Eight slots of our generator's stator hold a small auxiliary winding, which feeds the voltage regulator, in front of the main winding. The two are separate circuits, at about 150 V and 240 V, and must not touch. I need the insulation between them inside the slot, 4,000 pieces a year.

The core is 460 mm long. From the shaft axis, the auxiliary wires take up radius 201.4 to 203 mm. The main winding lies behind, and whatever you add takes room from its copper. The slot is lined, and is 13 mm wide inside at this place.

The main coils go in first, then your part, then the auxiliary wires. These turn off sideways 18 mm outside the core. From 12 mm outwards, a taped ring at radius 203.5 to 205 mm parts the two windings; overlap it by at least 5 mm. Expect 180 °C, and resin that soaks everything at the end.

What is asked is a thin wall, closed at both sides and carried on past the core's ends. A plain strip of aramid paper is enough: 0.5 mm thick, 13 mm wide and 496 mm long. The paper stands 180 °C and bonds to both windings through the resin.

At 13 mm it fills the lined slot, so its edges meet the liner on both sides and no wire finds a gap. The auxiliary layer in front is only 1.6 mm deep, and the strip lies flat under it without folded edges.

It stands out 18 mm at each end, as far as the auxiliary wires run straight. There it lies under the taped ring for 6 mm, so the insulation continues from the slot into the end turns.

With a straight outline and no folds, each strip is one stroke of a steel-rule die, which is cheap enough for 4,000 a year.

The part in OpenSCAD (millimetres):

```openscad
// Auxiliary separator.

$fn = 96;

CORE_L = 460;
SLOT_R0 = 200.5;
SLOT_R1 = 238;
SLOT_W0 = 13.5;
SLOT_W1 = 18.5;
LINER_T = 0.4;
LINER_LAP_GAP = 0.1;
COPPER_R = SLOT_R0 + 2 * LINER_T + LINER_LAP_GAP;  // behind the liner's two flaps
AUX_DEPTH = 1.6;
AUX_PAPER_T = 0.5;
AUX_END_START = 18;

// Half the slot's width at that radius, drawn in by inset.
function slot_half(r, inset = 0) =
    (SLOT_W0 + (SLOT_W1 - SLOT_W0) * (r - SLOT_R0) / (SLOT_R1 - SLOT_R0)) / 2 - inset;

// The layer of the slot on +x between two radii, inside the liner.
module slot_layer(start, end) {
    polygon([
        [start, -slot_half(start, LINER_T)],
        [end, -slot_half(end, LINER_T)],
        [end, slot_half(end, LINER_T)],
        [start, slot_half(start, LINER_T)]
    ]);
}

module auxiliary_separator_outline() {
    slot_layer(COPPER_R + AUX_DEPTH, COPPER_R + AUX_DEPTH + AUX_PAPER_T);
}

translate([0, 0, -AUX_END_START])
    linear_extrude(height = CORE_L + 2 * AUX_END_START)
        auxiliary_separator_outline();
```
